Please design the piece that ties the two side beams of a camera gantry's frame together. The side beams are 30 x 30 mm, lie flat on a rack and run parallel, 600 mm between centres. Your piece sits between their inner faces near the rear, and must not stand above or below them.

At each end a 28 mm angle bracket joins its front face to the side beam, with an M6 screw at mid-height, 16 mm from the end. An earthing tag with another M6 screw goes on the rear face, 165 mm left of the middle. Nothing mounts on top.

Once the frame is bolted down, the piece only keeps the spacing. While the unit is carried by its side beams, each end takes 55 N. The place is indoors, over a conveyor, with some dust. We need 100 a year.

The space between the side beams is 600 - 30 = 570 mm, and that is the length. I saw it from the 30 x 30 slotted 6063 profile and anodise it. The height then matches its neighbours, and the slots take M6 hammer nuts for the brackets and the tag without any drilling. But the anodic coat insulates, and under the earthing tag it would leave no sure contact with the metal. So I have a spot 20 mm across on the rear face, centred on the tag's screw 165 mm left of the middle, ground free of the coat after anodising. Under the two brackets the coat would leave the side beams without a sure path to the tag, so the last 28 mm of the front face at each end is ground bare in the same way. That path also needs bare metal on the side beams: I ask their designer to bare 28 mm of each inner face, from this piece's front face forward, where the brackets seat. The bare places have no shape of their own, so the program gives this piece's in a comment.

Carried at its ends, the piece sees at most 55 N x 285 mm = 16 N m. The profile's section modulus is about 2 cm³, so the stress is near 8 MPa and a larger section would only add mass.

I choose the profile with one face closed and turn that face up, since nothing mounts there and an open slot would collect dust. The front, rear and bottom slots, 8.2 mm wide, stay open. The saw cuts must be square, because the end faces set the frame's angle and the spacing of the rails.

CAD program (FreeCAD, mm):

```python
"""Cross member."""

import math
import FreeCAD as App
import Part
from FreeCAD import Vector

BEAM, BEAM_CORNER = 30, 3  # 30 x 30 profile with slot 8
SLOT, SLOT_LIP, SLOT_ROOM, SLOT_WALL, SLOT_DEPTH = 8.2, 2.1, 16.5, 3.2, 9  # takes hammer nuts for profile 30
BEAM_CORE, BEAM_VOID, BEAM_VOID_AT = 7.3, 3.8, 11.6  # core hole for M8, and corner voids
SPAN = 600
CROSS_L = SPAN - BEAM

ORIGIN, Z = Vector(0, 0, 0), Vector(0, 0, 1)


def rounded_bar(width, corner, length, x=0, y=0):
    """A square bar along z, centred on (x, y, 0), with its long edges rounded."""
    box = Part.makeBox(width, width, length, Vector(x - width / 2, y - width / 2, -length / 2))
    return box.makeFillet(corner, [e for e in box.Edges if math.isclose(e.Length, length, abs_tol=1e-4)])


def beam(length, closed):
    """The 30 x 30 profile; closed: the slot on its +y side is skinned over."""
    lip, floor = BEAM / 2 - SLOT_LIP, BEAM / 2 - SLOT_DEPTH
    root = SLOT_ROOM / 2 - (lip - SLOT_WALL - floor)
    bottom = -length / 2

    body = rounded_bar(BEAM, BEAM_CORNER, length)
    body = body.cut(Part.makeCylinder(BEAM_CORE / 2, length, Vector(0, 0, bottom)))
    for x in (-BEAM_VOID_AT, BEAM_VOID_AT):
        for y in (-BEAM_VOID_AT, BEAM_VOID_AT):
            body = body.cut(rounded_bar(BEAM_VOID, BEAM_CORNER / 2, length, x, y))

    points = [(-root, floor), (root, floor), (SLOT_ROOM / 2, lip - SLOT_WALL), (SLOT_ROOM / 2, lip),
              (-SLOT_ROOM / 2, lip), (-SLOT_ROOM / 2, lip - SLOT_WALL)]
    outline = Part.makePolygon([Vector(x, y, bottom) for x, y in points + points[:1]])
    room = Part.Face(outline).extrude(Vector(0, 0, length))
    for angle in (0, 90, 180, 270):
        body = body.cut(room.rotated(ORIGIN, Z, angle))

    mouth_depth = 2 * SLOT_LIP + 1
    mouth = Part.makeBox(mouth_depth, SLOT, length, Vector(BEAM / 2 - mouth_depth / 2, -SLOT / 2, bottom))
    for angle in (180, 270, 0) if closed else (180, 270, 0, 90):
        body = body.cut(mouth.rotated(ORIGIN, Z, angle))
    body = body.removeSplitter()

    corners = []
    for e in body.Edges:
        if not math.isclose(e.Length, length, abs_tol=1e-4):
            continue
        across, out = sorted((abs(e.CenterOfMass.x), abs(e.CenterOfMass.y)))
        if math.isclose(across, SLOT / 2, abs_tol=1e-4) or (
                math.isclose(across, SLOT_ROOM / 2, abs_tol=1e-4) and math.isclose(out, lip, abs_tol=1e-4)):
            corners.append(e)
    return body.makeFillet(0.4, corners)


length = CROSS_L
closed = True

# Ground bare after anodising, for earthing: a spot 20 across on the rear face (+x) at z = -165, and the last 28 of the front face (-x) at each end
bar = beam(length, closed)

result = bar
Part.show(result)
```
